A stabiliser leg has two 12 mm steel side plates, 104 mm apart inside, and between them a hydraulic cylinder's eye, 60 mm wide, turns on a 40 mm pin that passes through both plates. This part fills the space between each plate and the eye, so that the pin is held close to its load and the eye stays central; the cylinder can press with 106 kN when it is locked. Two go into each leg and four legs into each machine, 320 a year, in concrete dust and spray water.

Each side of the eye has (104 − 60) / 2 = 22 mm of space. The boss is 21 mm long, which leaves 1 mm a side for the eye to turn and for the weldment's tolerance.

It is a plain ring turned from S355 bar and welded to the inside of the plate, so plate and boss hold the pin together. On its own the 12 mm plate would bear 53,000 / (40 × 12) = 110 MPa. With the boss the seat is 33 mm long and the pressure about 40 MPa. The pin also bends less, because its support now begins beside the eye.

The bore is turned to 38 mm, and both sides are bored in line to 40 mm once the leg is welded. The pin is 39.92 mm thick, so it has only 0.08 mm of play, and welding can easily shrink the bores and pull them out of line by more than that. A ring turned to 40 mm at once may then not take the pin. The hole in the plate needs the same 1 mm of stock a side, so the plate's designer is asked to cut it to 38 mm instead of 40 mm.

The outside is 70 mm: 15 mm of wall after boring, and a long enough circle for the weld. The outer edges have a 1 mm chamfer. Those of the bore have 2 mm and open to 42 mm, so that boring leaves 1 mm to lead the pin in.

The model, in CadQuery:

```python
"""Leg eye boss."""

import cadquery as cq

CHEEK_T = 12
LEG_W = 128
LIFT_PIN = 70
RAM_PIN = 50
SMALL_PIN = 40
EYE_W = {SMALL_PIN: 60, RAM_PIN: 60, LIFT_PIN: 78}
EYE_GAP = EYE_W[RAM_PIN] + 2

outer = 70
bore = SMALL_PIN - 2  # bored in line with the plate to SMALL_PIN once the leg is welded
lead = 2  # the bore's chamfer, of which boring leaves 1
length = (LEG_W - EYE_GAP) / 2 - CHEEK_T

result = (
    cq.Workplane("XY")
    .circle(outer / 2)
    .circle(bore / 2)
    .extrude(length)
    .edges(cq.selectors.RadiusNthSelector(-1))
    .chamfer(1)
    .edges(cq.selectors.RadiusNthSelector(0))
    .chamfer(lead)
)
```
